Rib for a tapered drone wing, at the station 1,250 mm from the aircraft's middle. One a side, 200 a year.

Datum is the nose of the section inside the skins: y aft, z up from the chord line. The chord is 208.8 mm, with the top at 17.9 mm and the bottom at 8.9 mm, and it shrinks by 0.11 mm for each millimetre outward. The spar is a 16 mm tube at y 66, z 6, swept 5° aft. Stringers of 4 × 4 mm run just under the skins: on top at y 34, 52, 81, 109 and 135, below at y 35, 60, 81, 106 and 135. A joining strip 0.8 mm thick lines the nose back to y 11. The aileron's spar has its front face at y 154.

The rib passes about 18 N of lift from skins to spar in a 3 g gust.

Eighteen newtons is little, so the rib's real work is to hold the section and space the stringers. Birch plywood 3 mm thick does that, bonds well to spar and skins, and is laser-cut with every notch in one pass.

A laser cuts square edges, but the wing tapers. I cut the outline to the section at the rib's outboard face, the smaller one, less 0.05 mm for glue, so it never pushes the skins out.

The spar hole is 16.45 mm: 0.2 mm for the bond and 0.25 mm because a tube swept 5° crosses 3 mm of wood at a slant. That leaves about 3.6 mm of wood above it. Ten notches, about 4 mm deep, let the stringers run through unbroken, and the nose is cut back for the joining strip.

Holes of 11 and 8 mm ahead of and behind the spar take out weight, and still leave wood between them and the notches. The rib ends square at the aileron's spar.

CAD program (CadQuery, mm):

```python
"""Outer rib 6.

y and z are measured as in the whole aircraft: the brief's datum, the nose of the section, lies at y = -14.4, z = 344. x = 0 is the middle of the plywood.
"""

import math
import cadquery as cq

BOND = 0.05  # bond line between a frame and its skin
PLY = 3
BOOM_Z = 350
WING_UPPER = ((0.018, 50), (0.09, 28), (0.35, 10), (1.1, 0), (None, -10))
WING_LOWER = ((0.016, 40), (0.09, 16), (0.25, 5), (1.1, 0), (None, -3.4))
WING_Z = 344
ROOT_X = 525
TIP_X = 1385
ROOT_LE, ROOT_CHORD, TIP_LE, TIP_CHORD = -124, 288, 6, 194
SPAR_TUBE, SPAR_ROOT_Y, SPAR_TIP_Y, SPAR_Z = (16, 14), -12, 64, BOOM_Z
STRINGER, STRINGER_GAP = (4, 4), 0.1
STRINGER_LENGTHS = {"Outer": 852, "Long": 468, "Half": 383, "Medium": 281, "Short": 232}
OUTER_STRINGERS = (  # kind, the x where it starts, upper (1) or lower (-1) skin, and the place of each by share of the chord. They keep clear of the spars and the servo
    ("Outer", 529, 1, (0.165, 0.39, 0.52, 0.645)), ("Half", 533, 1, (0.295,)), ("Long", 908, 1, (0.25,)), ("Short", 529, 1, (0.76, 0.87)),
    ("Outer", 529, -1, (0.17, 0.29, 0.39, 0.645)), ("Long", 529, -1, (0.51,)), ("Medium", 1098, -1, (0.51,)), ("Short", 529, -1, (0.76, 0.895)))
NOSE_STRIP = (0.8, 11)
STRIP_PLAY = 0.3
SEAT_PLAY = 0.2  # a tube bonded in a cut hole
RIB_X = 1250
RIB_WEB = 7
FLAP_CHORD = 43
FLAP_GAP = 5.6
FLAP_SPAR = 6
TAB_PLAY = 0.2


def polar(r, angle):
    return r * math.cos(math.radians(angle)), r * math.sin(math.radians(angle))


def tan(angle):
    return math.tan(math.radians(angle))


def foil_arcs(foil, chord):
    """Centre, radius and the two headings of each arc of one side. The last radius brings the straight run to the trailing edge."""
    y, z, was, arcs = 0, 0, 90, []
    for share, heading in foil:
        (c0, s0), (c1, s1) = polar(1, was), polar(1, heading)
        r = share * chord if share else ((y - chord) * s1 / c1 - z) / (c1 - c0 - (s0 - s1) * s1 / c1)
        arcs.append(((y + r * s0, z - r * c0), r, was, heading))
        y, z, was = y + r * (s0 - s1), z + r * (c1 - c0), heading
    return arcs


def foil_height(foil, chord, y, out=0):
    for (cy, cz), r, _, heading in foil_arcs(foil, chord):
        if y <= cy + polar(r + out, heading + 90)[0]:
            return cz + math.sqrt(max((r + out) ** 2 - (y - cy) ** 2, 0))
    return (y - chord) * tan(heading) + out / polar(1, heading)[0]


def foil_points(foil, chord, side, out=0):
    """Start, middle and end of each arc of one side, from the nose aft, standing out from the core."""
    arcs = []
    for (cy, cz), r, was, heading in foil_arcs(foil, chord):
        turns = [polar(r + out, a + 90) for a in (was, (was + heading) / 2, heading)]
        arcs.append([(cy + dy, side * (cz + dz)) for dy, dz in turns])
    return arcs


def planform(x):
    """Leading edge and chord of the wing's core at x."""
    share = (x - ROOT_X) / (TIP_X - ROOT_X)
    return ROOT_LE + (TIP_LE - ROOT_LE) * share, ROOT_CHORD + (TIP_CHORD - ROOT_CHORD) * share


def wing_height(y, side, x=ROOT_X, out=0):
    le, chord = planform(x)
    return WING_Z + side * foil_height(WING_UPPER if side > 0 else WING_LOWER, chord, y - le, out)


HINGE_SWEEP = math.degrees(math.atan2(TIP_LE + TIP_CHORD - ROOT_LE - ROOT_CHORD, TIP_X - ROOT_X))


def airfoil_plate(x, out, short):
    """A plate with the wing's section at x, standing out from the core and ending short of the trailing edge."""
    le, chord = planform(x)
    top, bottom = foil_points(WING_UPPER, chord, 1, out), foil_points(WING_LOWER, chord, -1, out)
    tail = chord - short
    outline = cq.Workplane("YZ", origin=(0, le, WING_Z)).moveTo(*top[0][0])
    for _, middle, end in top:
        outline = outline.threePointArc(middle, end)
    outline = (
        outline.lineTo(tail, foil_height(WING_UPPER, chord, tail, out))
        .lineTo(tail, -foil_height(WING_LOWER, chord, tail, out))
        .lineTo(*bottom[-1][2])
    )
    for start, middle, _ in reversed(bottom):
        outline = outline.threePointArc(middle, start)
    return outline.close().extrude(PLY / 2, both=True)


def crosses(kind, start, x):
    return start - PLY < x < start + STRINGER_LENGTHS[kind] + PLY


def stringer_notch(share, side, x):
    """What a rib at x leaves free for a stringer that passes it."""
    def point(u, aft):
        le, chord = planform(u)
        y = le + share * chord + aft
        return cq.Vector(u, y, wing_height(y, side, u, -STRINGER_GAP))

    seat = point(x, 0)
    along = (point(x + 1, 0) - seat).normalized()
    out = along.cross(point(x, 0.5) - point(x, -0.5)) * side
    plane = cq.Plane(origin=(0, seat.y, seat.z), xDir=(0, out.z, -out.y), normal=(1, 0, 0))
    width = (STRINGER[0] + PLY * along.y) / along.x + TAB_PLAY
    return cq.Workplane(plane).box(width, 2 * STRINGER[1] + TAB_PLAY, 2 * PLY)


def spar_y(x):
    return SPAR_ROOT_Y + (SPAR_TIP_Y - SPAR_ROOT_Y) * (x - ROOT_X) / (TIP_X - ROOT_X)


def lead_y(x):
    return spar_y(x) + 40


fit = RIB_X + PLY / 2
le, chord = planform(fit)
short = (FLAP_CHORD + FLAP_GAP + FLAP_SPAR) / polar(1, HINGE_SWEEP)[0] + PLY * tan(HINGE_SWEEP)
rib = airfoil_plate(fit, -BOND, short)

# What the rib leaves free for the joining strip
recess = (
    cq.Workplane("YZ", origin=(0, le, WING_Z))
    .rect(2 * (NOSE_STRIP[1] + 1), chord)
    .extrude(PLY / 2, both=True)
    .cut(airfoil_plate(fit, -(BOND + NOSE_STRIP[0] + STRIP_PLAY), short))
)
rib = rib.cut(recess)

for kind, start, side, lines in OUTER_STRINGERS:
    if crosses(kind, start, RIB_X):
        for line in lines:
            rib = rib.cut(stringer_notch(line, side, RIB_X))

# The spar's seat and the lightening holes: y, z, diameter
holes = [(spar_y(RIB_X), SPAR_Z, SPAR_TUBE[0] + SEAT_PLAY + 0.25)]
for y in (lead_y(RIB_X), spar_y(RIB_X) - 28):
    top, bottom = wing_height(y, 1, fit), wing_height(y, -1, fit)
    holes.append((y, (top + bottom) / 2, round(top - bottom - 2 * RIB_WEB)))
for y, z, d in holes:
    rib = rib.cut(cq.Workplane("YZ").center(y, z).circle(d / 2).extrude(PLY, both=True))

result = rib
```
